At the front of a machine bed an end plate reaches lower and wider than the two tubes behind it. Its free rim needs a skirt behind it, for stiffness and a closed look.

- Heights are from the floor, widths from the bed's middle. The plate's lower corners are at ±335 mm and 85 mm high, rounded by 20 mm. From there its sides rise straight to ±245 mm at 285 mm.
- The tubes' outer faces are at ±245 mm, from 150 to 300 mm high.
- A foot bar begins 150 mm behind the plate, and a closing web up to 15 mm thick must still fit before it.
- A bracket on the plate carries a cable tray, about 100 N at 490 mm from the middle.
- 120 a year.

One strip can follow the whole lower rim: up one side, across the bottom and up the other. It is 8 mm S235, laser cut and given two bends, so there are no corner welds.

The bends have a 12 mm inside radius. With 8 mm of metal the outside radius is 20 mm, the same as the plate's corners, and the faces run flush.

The skirt is 120 mm deep. With a 15 mm web behind it, 15 mm is left before the foot bar.

The sides stop at about 267 mm height, short of the plate's top corner. There the strip's inner edge comes within 1 mm of the tube, so hardly a gap shows. The tray's 100 N is small for this section.

The part in FreeCAD (millimetres):

```python
"""Plinth skirt."""

from math import acos, sin, tan
import FreeCAD as App
import Part
from FreeCAD import Vector

TUBE_W = 100
TUBE_X = 195
BED_HALF = TUBE_X + TUBE_W / 2
PLINTH = ((335, 85), (BED_HALF, 285))
PLINTH_L = 120


def both_sides(half):
    return [*half, *[(-p[0], *p[1:]) for p in reversed(half)]]


def outline(corners):
    """A face in the XZ plane through corners (x, z, radius)."""
    spots, ends, edges = [Vector(x, 0, z) for x, z, r in corners], [], []
    for k, p in enumerate(spots):
        r = corners[k][2]
        if not r:
            ends.append((p, None, p))
            continue
        a = (spots[k - 1] - p).normalize()
        b = (spots[(k + 1) % len(spots)] - p).normalize()
        half = acos(max(-1, min(1, a.dot(b)))) / 2
        middle = p + (a + b).normalize() * (r / sin(half) - r)
        ends.append((p + a * (r / tan(half)), middle, p + b * (r / tan(half))))
    for (start, middle, end), after in zip(ends, ends[1:] + ends[:1]):
        if middle is not None:
            edges.append(Part.Arc(start, middle, end).toShape())
        if (after[0] - end).Length > 1e-6:
            edges.append(Part.LineSegment(end, after[0]).toShape())
    return Part.Face(Part.Wire(edges))


def folded(path, t, r, length):
    """A bent sheet: path is one face, and the metal lies to the left of it."""
    spots = [Vector(x, z, 0) for x, z in path]
    ways = [(b - a).normalize() for a, b in zip(spots, spots[1:])]
    near, far = [], []
    for p, a, b in zip(spots, ways[:1] + ways, ways + ways[-1:]):
        q = p + Vector(-a.y - b.y, a.x + b.x, 0) * (t / (1 + a.dot(b)))
        turn = a.cross(b).z
        radii = (0, 0) if abs(turn) < 1e-9 else (r + t, r) if turn > 0 else (r, r + t)
        near.append((p.x, p.y, radii[0]))
        far.append((q.x, q.y, radii[1]))
    return outline(near + far[::-1]).extrude(Vector(0, length, 0))


(x0, z0), (x1, z1) = PLINTH
top = (x1 + 0.09 * (x0 - x1), z1 + 0.09 * (z0 - z1))

result = folded(both_sides([(-top[0], top[1]), (-x0, z0)]), 8, 12, PLINTH_L)
Part.show(result)
```
